A heavy caster's fork has two side plates. This one holds the roller pin on the nut's side. Datum: the pin's axis, in mm.

- Fork plate: 430 square, underside 217 above the pin, centred on a swivel axis 250 ahead of it. The cheek is welded under it.
- A cross tie, 80 deep, joins both cheeks under the fork plate, with its front face 450 ahead of the pin.
- A bush 79.97 in diameter must slide through the cheek, so that the nut can clamp the rollers' bearings endways.
- The rollers are 400 in diameter. The floor is 200 below the pin, and 50 above the floor must stay clear.
- The cheek carries up to 45 kN, upward at the pin.
- 80 a year.

The pin trails the swivel by 250 mm, so 45 kN tries to bend the cheek off the fork plate by 11 kN m. I weld it along 400 mm, from 50 to 450 mm ahead of the pin. On a 25 mm plate that seam line sees only about 17 MPa in bending.

The thickness serves the bush. An 80 mm bore, 25 long, guides it well and bears 45 kN at 22 MPa. The eye round it has a radius of 75, which leaves 35 mm of wall and 125 mm to the floor.

The front edge is 80 mm high to match the tie, and straight flanks run from there to the eye. The outline is cut from S355 plate. The bore is finished only after the fork is welded, so that both cheeks share one axis, and has a 1 mm lead-in outside. Four 6 mm holes are drilled, as they are too narrow to burn cleanly through 25 mm plate.

CAD program (OpenSCAD, mm):

```openscad
// Bush cheek.

$fn = 180;

LEDGE_Z = 545;
FLANGE_T = 15;
HEAVY_T = 25;
THICK_T = 30;
FACING = 3;  // what is milled off a seat
UNDER_Z = LEDGE_Z - FLANGE_T;
TRAIL = 250;
TOOLING_HOLE = 6;
CASTER_PAD_Z = UNDER_Z - 5;
ROLLER_D = 400;
CLAMP_D = 80;
SLEW_H = 56;
CASTER_TOP_T = THICK_T - 2;  // faced on its back
FORK_W = 430;
FORK_LAND = 15;
FORK_DROP = 80;
FORK_R = 75;
TOOLING_HOLES = [[-90, 60], [0, 100], [-330, 160], [-70, 170]];
FORK_T = THICK_T - FACING;
SLEW_Z = CASTER_PAD_Z - CASTER_TOP_T + FACING - SLEW_H;
FORK_Z = SLEW_Z - FORK_T;
ROLLER_Z = ROLLER_D / 2;

eps = 0.01;

// Through holes along z in a piece of thickness t.
module holes(points, d, t) {
    for (p = points)
        translate([p[0], p[1], -eps])
            cylinder(d = d, h = t + 2 * eps);
}

bore = CLAMP_D;
countersink = 1;

top = FORK_Z - ROLLER_Z;
reach = FORK_W / 2 - FORK_LAND;
front = [-reach - TRAIL, top - FORK_DROP];
back = [reach - TRAIL, top];

difference() {
    linear_extrude(HEAVY_T)
        hull() {
            polygon([back, [front[0], top], front]);
            circle(FORK_R);
        }

    holes([[0, 0]], bore, HEAVY_T);
    translate([0, 0, HEAVY_T - countersink])
        cylinder(r1 = bore / 2, r2 = bore / 2 + countersink + eps, h = countersink + eps);

    holes(TOOLING_HOLES, TOOLING_HOLE, HEAVY_T);
}
```
